Design the tray that holds a toy's solar cell and clicks as it tips. Datum: the tilt axis, along y; x rearward, z up.

- Cell: 39.4 × 44 × 2 mm, level, held partly by a foam strip 24 × 7 × 1 at y −7. Solder pads 0.3 high lie under it at x 3 ±1.2, y 18.5, with two 0.7 mm wires already attached.
- Bracket below: 22 × 23.4, top at z 5.4, holes for 2.5 mm pegs at x ±7.5, y ±8.2, 3 deep. Inside its 1 mm walls it is open down to z 3.4, but for the pegs' 5.2 mm bosses; its side walls are open over x ±4, where the wires come in. Its seats for 3 mm trunnions, y ±2.3 to ±7.3, are open upward; close them. A notch for the wires, 1.5 wide, floor at z 4.0, is in its rear wall at y 4; clamp them.
- Fixed arm: 4.2 thick, ending in a 60-degree point 5.3 mm from the axis.

It must stay put from −30 to +30 degrees against 0.3 mN·m. Finger load 10 N; 60 °C; 100,000 a year.

The arm's point serves as half of a detent. A tongue in the floor, free on three sides, has five notches under its end, 15 degrees apart. It is 4 mm wide, 1 thick and 11 long to the axis, so its stiffness is 3 × 2300 × 0.33/11³ = 1.7 N/mm. It is moulded 0.4 mm low. After the trunnions' play about 0.3 is left, or half a newton; the hold is to be tested.

The cell lies in a pocket 0.4 mm larger than itself, on ribs and the foam. A clip at each end has a 0.5 mm lip, which reaches 0.3 mm over the cell. Windows beside the clips free the walls to spring, and let the mould reach under the lips without slides.

The wires are soldered on, so they slip sideways through a slot in the wall. A tongue over the bracket's notch squeezes them to 0.6 mm. Four pegs hold the bracket, and two posts keep the trunnions down.

Moulded ABS gives the spring and stays stiff at 60 °C. But the tongue is bent in every notch, and ABS that stays bent slackens at that heat, so the half newton will fall: the hold is to be tested after a long spell at 60 °C too.

CAD program (CadQuery, mm):

```python
"""Tray."""

from math import cos, radians, sin, tan
import cadquery as cq

SIDES = (1, -1)  # both ways from the middle

WALL = 1.0
DRAFT = 1.0
PEG = 2.5
PLAY = 0.2
SLIT = 1.2
TILT_RANGE = 30
TRUNNION = 3.0
FINGER_FLANK, FINGER_TIP = 2.85, 0.4  # the arm's pointed head: from the tilt axis to each flank, and its tip's radius
FINGER_APEX = FINGER_FLANK / sin(radians(TILT_RANGE))
NOTCHES, NOTCH_FLANK, NOTCH_LEAN, NOTCH_FOOT = 5, 33, 1 / 3, 4.2  # each notch leans a third of its tilt, so no flank that the head climbs is steeper than 38 degrees to the tongue
LEAF, LEAF_SLIT = (-11.0, 3.2, -2.0, 2.0), 1.1  # x and y of the springy tongue in the tray's floor
LEAF_PRELOAD = 0.4  # it is moulded sloping: over the tilt axis, so much lower than it sits on the arm's tip
BRACKET = (22.0, 23.4, 2.4, 5.4)  # length, width; underside and top over the tilt axis
TRAY = (42.5, 47.2, 9.7)  # length, width; top over the tilt axis
TRAY_PEG = (7.5, 8.2)
CLIP_WIDTH, CLIP_LIP = 14.0, 0.5
CLIP_WINDOW = (6.8, 21.8)  # frees the wall from the floor, so that it springs aside
CELL = (39.4, 44.0, 2.0)
PAD = (24.0, 7.0, 1.0)
TRAY_RIB_Y = 11.5
TRAY_RIB = 0.9
TERMINALS = (3.0, 18.5)
LEAD_NOTCH = 1.5
LEAD_CLAMP = 0.6
BRACKET_EXIT = (4.0, 4.3)  # y, and height over the tilt axis

TRAY_PEGS = [(i * TRAY_PEG[0], k * TRAY_PEG[1]) for i in SIDES for k in SIDES]
CELL_AT = BRACKET[3] + WALL + PAD[2]
CLIP_AT = CELL_AT + CELL[2] + 0.05


def drafted(length, width, at, start, end, draft=DRAFT):
    """A rectangular block, drawn out from start to end. It narrows by the draft."""
    lean = abs(end - start) * tan(radians(draft))
    return (
        cq.Workplane("XY", origin=(at[0], at[1], start))
        .rect(length, width)
        .workplane(offset=end - start)
        .rect(length - 2 * lean, width - 2 * lean)
        .loft(ruled=True)
    )


def block(length, width, at, start, end):
    """A rectangular block with upright sides."""
    return cq.Workplane("XY", origin=(at[0], at[1], start)).rect(length, width).extrude(end - start)


def clip_window(side):
    """Under each clip's lip a window lets the mould through"""
    wall, (depth, width) = CELL[0] / 2 + 0.3, CLIP_WINDOW
    return drafted(depth, width, (side * (wall - depth / 2), 0), BRACKET[3], CLIP_AT)


def lead_slot():
    """The leads slip sideways through the tray's right wall, into the window under the cell's pads"""
    return drafted(SLIT, 5, (TERMINALS[0], TRAY[1] / 2 - 1.5), TRAY[2], BRACKET[2], -DRAFT)


def detent_notch(tilt):
    """The V in which the arm's tip lies at that tilt."""
    seat = FINGER_APEX - FINGER_TIP / sin(radians(TILT_RANGE))
    x, z = -seat * sin(radians(tilt)), seat * cos(radians(tilt))
    apex, drop = FINGER_TIP / cos(radians(NOTCH_FLANK)), 2.5
    reach = drop / tan(radians(NOTCH_FLANK))
    c, s = cos(radians(NOTCH_LEAN * tilt)), sin(radians(NOTCH_LEAN * tilt))
    corners = [(0, apex), (-reach, apex - drop), (reach, apex - drop)]
    return [(x + u * c - v * s, z + u * s + v * c) for u, v in corners]


def unbent(points):
    """Points of the detent's tongue as it is moulded, from where they sit."""
    return [(x, z - LEAF_PRELOAD * (1 - x / LEAF[0])) for x, z in points]


length, width, top = TRAY
under, floor, lip = BRACKET[3], BRACKET[3] + WALL, CLIP_AT
root, leaf_end, near, far = LEAF

tongue = (
    cq.Workplane("XZ")
    .polyline(unbent([(root, under), (-leaf_end, under), (-leaf_end, NOTCH_FOOT), (leaf_end, NOTCH_FOOT), (leaf_end, floor), (root, floor)]))
    .close()
    .extrude(far, both=True)
)
for k in range(NOTCHES):
    notch = unbent(detent_notch(TILT_RANGE * (2 * k / (NOTCHES - 1) - 1)))
    tongue = tongue.cut(cq.Workplane("XZ").polyline(notch).close().extrude(far + 1, both=True))

lean = (top - under) * tan(radians(DRAFT))
rim = cq.Sketch().rect(length, width).vertices().fillet(1.2)
foot = cq.Sketch().rect(length - 2 * lean, width - 2 * lean).vertices().fillet(1.2 - lean)
tray = (
    cq.Workplane("XY")
    .placeSketch(foot.moved(cq.Location((0, 0, under))), rim.moved(cq.Location((0, 0, top))))
    .loft(ruled=True)
    .cut(drafted(CELL[0] + 0.4, CELL[1] + 0.4, (0, 0), top, floor))
)

# A clip at each end holds the cell down.
wall, tip = CELL[0] / 2 + 0.2, CELL[0] / 2 + 0.2 - CLIP_LIP
clip_end = (
    cq.Workplane("YZ")
    .polyline([(CLIP_WIDTH / 2, floor), (CLIP_WIDTH / 2 - 0.2, top + 1.7), (0.2 - CLIP_WIDTH / 2, top + 1.7), (-CLIP_WIDTH / 2, floor)])
    .close()
    .extrude(length)
    .faces(">Z")
    .edges("|X")
    .fillet(1.5)
)
clip = (
    cq.Workplane("XZ")
    .polyline([(length / 2, top), (length / 2 - 0.05, top + 1.6), (wall + 0.1, top + 1.6), (tip, lip + 0.5), (tip, lip), (wall + 0.5, lip)])
    .close()
    .extrude(CLIP_WIDTH / 2, both=True)
    .faces(">Z")
    .edges(">X")
    .fillet(0.5)
    .intersect(clip_end)
)
tray = tray.union(clip).union(clip.mirror("YZ"))

for side in SIDES:
    flank = (
        cq.Workplane("XZ", origin=(0, side * (width / 2 - lean), 0))
        .polyline([(-13.8, under), (-10.5, under - 2.3), (8.5, under - 2.3), (11.8, under)])
        .close()
        .extrude(side * WALL)
        .faces("<Z")
        .edges("|Y")
        .fillet(1)
    )
    tray = tray.union(flank).cut(clip_window(side))
    # Windows lighten the floor; ribs stiffen it and seat the cell
    for x0, x1 in ((-17.5, -9.5), (-5.5, 5.5), (9.5, 17.5)):
        window = block(x1 - x0, 8.0, ((x0 + x1) / 2, side * 16.6), under, floor)
        tray = tray.cut(window.edges("|Z").fillet(1.5))
    tray = tray.union(block(CELL[0] + 1, WALL, (0, side * TRAY_RIB_Y), floor, floor + TRAY_RIB))
    rib_end = CELL[1] / 2 + 0.5
    for end in SIDES:
        at = (end * TRAY_PEG[0], side * (TRAY_RIB_Y + rib_end) / 2)
        tray = tray.union(block(WALL, rib_end - TRAY_RIB_Y, at, floor, floor + TRAY_RIB))
    tray = tray.union(drafted(2.6, 3.3, (0, side * 4.95), under, (TRUNNION + PLAY) / 2))  # keeps the trunnion in its seat

# A press peg with its lead-in.
peg = cq.Workplane("XY", origin=(0, 0, under)).circle(PEG / 2).extrude(-2.8).faces("<Z").chamfer(0.3)
for x, y in TRAY_PEGS:
    tray = tray.union(peg.translate((x, y, 0)))

tray = tray.cut(lead_slot())

# the tray's tongue clamps the leads in the bracket's exit notch
exit_at = ((BRACKET[0] - WALL) / 2, BRACKET_EXIT[0])
tray = tray.union(block(2 * WALL - 2 * 0.08, LEAD_NOTCH - 2 * 0.08, exit_at, under, BRACKET_EXIT[1] + LEAD_CLAMP / 2))

# The detent: a tongue, free on three sides, with a row of notches under its end. It presses on the arm's tip in every notch
slit_end = leaf_end + LEAF_SLIT
tray = tray.cut(block(slit_end - root, far - near + 2 * LEAF_SLIT, ((root + slit_end) / 2, 0), under, floor))
tray = tray.union(tongue)

result = tray
```
